Nearly all cooling air of a compressor, about 5,600 m³/h by estimate, enters through a lift-off cover in its right end, in an opening 800 mm wide and 974.5 high. From the middle of the opening's lower edge, the cover stands on 5 mm pins 280 mm to either side and 12 mm in, and is locked by 19 mm cam latches 232 mm to either side and 916.5 up, whose 52 mm cams catch a rail that begins 946.5 mm up; behind it a filter mat of 700 x 620 mm, centred 398 mm up, stands 20 mm off on three upright spacers 11 mm wide, at the middle and 241.5 mm to either side. Seals 5.5 mm thick meet the frame 28 mm in at the top and sides, the level ones on separate angles, and 300 a year go to dusty workshops.

The air needs a large opening, yet the sheet must still carry mat, latches and seals. I laser-cut 136 slots of 68 x 24 mm into 1.2 mm DC01, in 8 columns and 17 rows, then fold and powder-coat it. The laser cuts any pattern without a punching tool, which suits 300 a year.

The slots open 0.21 m², about 60% of their field, so 5,600 m³/h passes at 5,600 / 3,600 / 0.21 = 7 m/s. The field measures 631.5 x 568 mm, and the mat overlaps it by 34 mm at the sides and 26 mm above and below. Between the columns stand webs 12.5 mm wide, which take the 11 mm spacers without covering a slot. The slots' corners are rounded to 8 mm.

The tray is 794 x 968.5 mm, with 3 mm of gap all round, and 24 mm deep, which presses the seals at the top and sides to 4 mm. Side returns of 25 mm carry the upright ones. Two 5.2 mm holes below pass the pins.

The part in CadQuery (millimetres):

```python
"""Vent panel.

The origin is the middle of the sheet's outer face, 487.25 mm above the opening's lower edge; y points up and z into the cabinet.
DECK, SPLIT_Z, SLOTS_Z and VENT_Z are heights from the floor, and the opening's lower edge lies at DECK.
"""

import cadquery as cq

WIDTH = 1000
DECK = 95
POST = 100
PANEL_T, PANEL_BEND, PANEL_DEPTH, PANEL_LIP, GAP = 1.2, 2, 24, 25, 3
PEG_X = 280
PEG_HOLE = 5.2
PEG_HOLES = tuple((side * PEG_X, PANEL_DEPTH / 2) for side in (-1, 1))
SIDE_W, SPLIT_Z = WIDTH - 2 * POST - 2 * GAP, 1068
VENT_H = SPLIT_Z - DECK - 1.5 * GAP
VENT_Z = DECK + GAP + VENT_H / 2
SLOT, SLOT_PITCH, SLOT_COUNT, SLOTS_Z = (68, 24), (80.5, 34), (8, 17), 493
LATCH_IN = 55
SIDE_LATCH_X = 232
LATCH_D = 19
LATCH_FLATS = 16
VENT_LATCHES = [(side * SIDE_LATCH_X, VENT_H / 2 - LATCH_IN) for side in (-1, 1)]
UP = (True, True, False)


def tray(w, h, depth, t, lip, radius):
    """A sheet w x h with its outer face on z = 0 and four walls folded up; plain ends have no lip."""
    bend = radius + t
    floor = cq.Workplane().box(w - 2 * bend, h - 2 * bend, t, centered=UP)

    # side walls, with lips turned inward
    side_room = (
        cq.Workplane(origin=(0, 0, t))
        .box(w - 2 * t, h, depth - 2 * t, centered=UP)
        .edges("|Y")
        .fillet(radius)
    )
    mouth = cq.Workplane(origin=(0, 0, depth / 2)).box(w - 2 * lip, h, depth, centered=UP)
    sides = (
        cq.Workplane()
        .box(w, h - 2 * (bend + 0.3), depth, centered=UP)
        .edges("|Y")
        .fillet(bend)
        .cut(side_room)
        .cut(mouth)
    )

    # plain end walls
    end_room = (
        cq.Workplane(origin=(0, 0, t))
        .box(w, h - 2 * t, depth, centered=UP)
        .edges("|X and <Z")
        .fillet(radius)
    )
    ends = (
        cq.Workplane()
        .box(w - 2 * (bend + 0.3), h, depth, centered=UP)
        .edges("|X and <Z")
        .fillet(bend)
        .cut(end_room)
    )

    # above the bends the walls reach closer to the corners
    above = cq.Workplane(origin=(0, 0, bend + 0.5))
    side_flats = above.pushPoints([(-(w - t) / 2, 0), ((w - t) / 2, 0)]).box(
        t, h - 2 * (t + 0.15), depth - 2 * (bend + 0.5), centered=UP
    )
    end_flats = above.pushPoints([(0, -(h - t) / 2), (0, (h - t) / 2)]).box(
        w - 2 * (t + 0.15), t, depth - bend - 0.5, centered=UP
    )
    return floor.union(sides).union(ends).union(side_flats).union(end_flats)


latch_holes = (
    cq.Workplane()
    .pushPoints(VENT_LATCHES)
    .circle(LATCH_D / 2 + 0.15)
    .extrude(PANEL_T)
    .intersect(
        cq.Workplane()
        .pushPoints(VENT_LATCHES)
        .rect(LATCH_FLATS + 0.3, 2 * LATCH_D)
        .extrude(PANEL_T)
    )
)

peg_holes = cq.Workplane("XZ").pushPoints(PEG_HOLES).circle(PEG_HOLE / 2).extrude(VENT_H)

slots = (
    cq.Workplane(origin=(0, SLOTS_Z - VENT_Z, 0))
    .rarray(*SLOT_PITCH, *SLOT_COUNT)
    .rect(*SLOT)
    .extrude(PANEL_T)
    .edges("|Z")
    .fillet(8)
)

result = (
    tray(SIDE_W, VENT_H, PANEL_DEPTH, PANEL_T, PANEL_LIP, PANEL_BEND)
    .cut(latch_holes)
    .cut(peg_holes)
    .cut(slots)
)
```
